The lip is the edge with which a grapple's jaw scrapes, digs and bites. Datum: the middle of its cutting edge.

- Four 25 mm plates of the jaw are welded to its one face, centred at 149 and 407.5 mm to each side. They begin 16 mm behind the edge and reach back to 128 mm, where curved grids butt against the lip's rear edge.
- The jaw may be up to 1,100 mm wide in all, and the lip should cut wider than the plates.
- Some yards will bolt on a blade: eight M16 bolts, 33 mm behind the edge, at 97, 195, 352 and 450 mm to each side.

The jaw presses with up to 76 kN, which may all land on one end of the lip. Concrete, steel scrap and soil wear it. We need 80 a year.

The end of the lip governs. At 950 mm long it stands 55 mm past the outer plates, which clears a path for them and holds the outermost blade bolts. With 76 kN at its tip the bending stress is 76,000 × 55 / 7,800 = 536 MPa, with the bevel taken off the section. Structural steel would fold, so it is 20 mm wear steel of 450 HB, which also answers the scraping. It needs preheating before it is welded.

It is laser-cut with its holes and 20 mm corner radii, and the edge is then bevelled. The bevel is 45 degrees down to a 3 mm land. A sharp edge would chip on concrete, and a full 20 mm would not get under anything. The bevel ends 17 mm back, 7 mm before the bolt holes, so a blade's bolts sit on full thickness. The holes are 18 mm, for M16.

The part in build123d (millimetres):

```python
"""Lip."""

from math import cos, radians, sin
from build123d import *

LIP_L = 950
LIP_W = 128
LIP_T = 20
LIP_LAND = 3
LIP_BEVEL = 45
LIP_CORNER = 20
LIP_HOLES = (97, 195, 352, 450)
LIP_HOLE_Y = 33
LIP_HOLE_D = 18

with BuildPart() as lip:
    with BuildSketch():
        RectangleRounded(LIP_L, LIP_W, LIP_CORNER, align=(Align.CENTER, Align.MIN))
    extrude(amount=LIP_T)
    with Locations(*[(side * x, LIP_HOLE_Y) for x in LIP_HOLES for side in (1, -1)]):
        Hole(LIP_HOLE_D / 2)
    split(bisect_by=Plane((0, 0, LIP_LAND), z_dir=(0, -sin(radians(LIP_BEVEL)), cos(radians(LIP_BEVEL)))), keep=Keep.BOTTOM)

result = lip.part
```
